Shelves on a delivery robot hook into a rail a little off its middle, which tries to twist the rail's free head. This part keeps the head square to the upright behind it.
- The rail is a channel, open to the rear: 30 mm wide, walls 2 mm, its rear edges 46 mm ahead of the upright.
- Shelf hooks inside the channel end 15 mm ahead of those rear edges.
- A 10 mm spacer tube runs through the part on the rail's middle, 18 mm below the upright's top. On the upright it meets an insert head 10 mm across and 1 mm high. An M5 screw through the tube holds the rail to the insert.
- The part must not stand above the upright.
- Twist: up to 9 N m, indoors.
- It is slipped over the spacer before the rail goes on.
- 200 a year, without tooling.

A solid block between upright and rail resists the twist through the rail's rear edges. They can only push, so one edge bears on the block while the screw holds the rail's middle. The lever between them is 14 mm, so 9 N m puts about 640 N on that edge. Over 34 mm of height and 2 mm of wall that is 9.4 MPa, which printed PETG bears easily.

The body is 45.5 mm long, 0.5 mm short of the gap, so the spacer sets the distance and not the plastic. A tongue 25 mm wide and 10 mm long enters the channel and stops it sliding sideways; it stays 5.5 mm clear of the hooks. The bore is 11 mm for the 10 mm spacer and widens to a cone at the upright, to clear the insert's head.

It prints standing on the face that meets the upright. From there every layer is the same size or smaller, apart from the gentle cone, so it needs no supports. The body is 33 mm wide, 3 mm more than the rail, all on one side.

CAD program (CadQuery, mm):

```python
"""Rail block. Keeps the rail's head square to the upright.

Drawn from the upright's face, on the spacer's axis: z runs forward to the rail, y along the rail's height.
"""

import cadquery as cq

UPRIGHT_W = 30
UPRIGHT_D = 60
UPRIGHT_Y = 324
UPRIGHT_FRONT = UPRIGHT_Y - UPRIGHT_D / 2
RAIL_Y = 222
RAIL_D = 26
RAIL_T = 2
SPACER_D = 10
RIVNUT_HEAD = 10
BLOCK_W, BLOCK_H, BLOCK_TONGUE, BLOCK_PLAY = 33, 34, 10, 0.5
ON = (True, True, False)

gap = UPRIGHT_FRONT - RAIL_Y - RAIL_D - BLOCK_PLAY
tongue = (
    cq.Workplane("XY", origin=(0, 0, gap))
    .box(UPRIGHT_W - 2 * (RAIL_T + BLOCK_PLAY), BLOCK_H, BLOCK_TONGUE, centered=ON)
    .edges("|Z")
    .fillet(3)
)  # tongue in the rail
block = (
    cq.Workplane("XY", origin=((BLOCK_W - UPRIGHT_W) / 2, 0, 0))
    .box(BLOCK_W, BLOCK_H, gap, centered=ON)
    .edges("|Z")
    .fillet(3)
    .union(tongue)
    .faces(">Z")
    .workplane(origin=(0, 0, 0))
    .hole(SPACER_D + 2 * BLOCK_PLAY)
    .cut(cq.Solid.makeCone(RIVNUT_HEAD / 2 + 2, SPACER_D / 2, 4))  # room for the rivet nut's head
)

result = block
```
